A vacuum pump stands on four rubber feet. At one corner the foot does not reach the motor above it, so a piece is needed to join the two.

- Above is the flat underside of the motor's terminal housing, 54.1 mm over the floor. It has an M6 thread 12 mm deep, whose axis lies 15 mm from the housing's nearest edge.
- Below, on the same axis, is a rubber foot 20 mm across and 25 mm high. Its M6 stud stands up 10 mm.
- The other three feet are fixed, so this corner must come out level with them.
- Pump and oil weigh 35.7 kg. If the pump is set down on this corner first, the foot takes all of it, 350 N.
- The room is at 12 to 40 °C, and drops of oil may reach the part.
- We need 3,000 a year.

The length follows from the heights: 54.1 − 25 = 29.1 mm between housing and foot. A round post with a stud on top and a thread below fills that gap, and is turned from bar.

The post is 16 mm in diameter. That leaves a ring 5 mm wide round each M6 thread and stays inside the housing's edge. The ring has 173 mm², so the full weight presses with 350 / 173 = 2 MPa, which is very little for steel.

The stud is 10 mm long and cannot bottom in the 12 mm thread. A 2 mm relief behind its thread lets the shoulder seat flat. The lower thread is 12 mm deep for the foot's 10 mm stud. Its drilled hole ends about 16 mm down, which leaves 13 mm solid.

I choose free-cutting steel, 11SMnPb30, because its short chips suit turning and tapping. It rusts when bare, so it gets 5 µm of zinc.

CAD program (build123d, mm):

```python
"""Motor prop, drawn upside down: its origin is on the housing's underside, and z points to the floor."""

import math
from typing import NamedTuple
from build123d import *

X, Y, Z = Vector(1, 0, 0), Vector(0, 1, 0), Vector(0, 0, 1)
CUT = Mode.SUBTRACT


class Holes(NamedTuple):
    """Like holes: their mouths, way in, size and depth. With a pitch they are tapped."""
    at: list
    along: Vector
    d: float
    depth: float
    pitch: float = 0
    through: bool = False
    lead: float = 0  # how far before its mouth a slanted hole begins
    point: float = 0  # the drill's point, in a plain blind hole


def polar(r, angle):
    return r * math.cos(math.radians(angle)), r * math.sin(math.radians(angle))


def slope(angle):
    return math.tan(math.radians(angle))


ECCENTRIC = 10
SEAL_ANGLE = 45
SX, SZ = polar(ECCENTRIC, SEAL_ANGLE)
BODY_AT = Vector(0, 0, 90)
REAR = 86
MOTOR_AT = BODY_AT + (SX, REAR, SZ)
TERMINAL_H = 86
PROP_AT = (68, 91.5, -TERMINAL_H / 2)
FOOT_H = 25
FOOT_STUD = 10
PROP_L = MOTOR_AT.Z + PROP_AT[2] - FOOT_H


def on(point, way):
    """The place whose z axis points along way."""
    return Plane(point, x_dir=Y if abs(Vector(way).X) > 0.01 else X, z_dir=way).location


def turned(profile):
    with BuildPart() as part:
        with BuildSketch(Plane.XZ):
            Polygon(*profile, align=None)
        revolve(axis=Axis.Z)
    return part.part


def drill(*groups):
    """The drill goes three pitches past a blind thread."""
    for h in groups:
        r, core, end = h.d / 2, (h.d - h.pitch) / 2, h.depth + 3 * h.pitch
        tip = [(core, h.depth), (core, end), (0, end + core * slope(20))] if h.pitch and not h.through else [(0, h.depth + h.point)]
        tool = turned([(0, -h.lead), (r, -h.lead), (r, h.depth), *tip])
        with Locations(*[on(p, h.along) for p in h.at]):
            add(tool, mode=CUT)


def screw_end(d, pitch, length):
    """A thread under z = 0, from its chamfered tip to its relief."""
    r, root, relief = d / 2, d / 2 - 0.8 * pitch, math.ceil(2 * pitch)
    return [(root, -length), (r, 0.8 * pitch - length), (r, -relief), (root, -relief), (root, 0)]


PROP_PROFILE = [*screw_end(6, 1, FOOT_STUD), (8, 0), (8, PROP_L)]
PROP_THREAD = Holes([(0, 0, PROP_L)], -Z, 6, FOOT_STUD + 2, 1)

with BuildPart() as part:
    add(turned([(0, -FOOT_STUD), *PROP_PROFILE, (0, PROP_L)]))
    drill(PROP_THREAD)

result = part.part
```
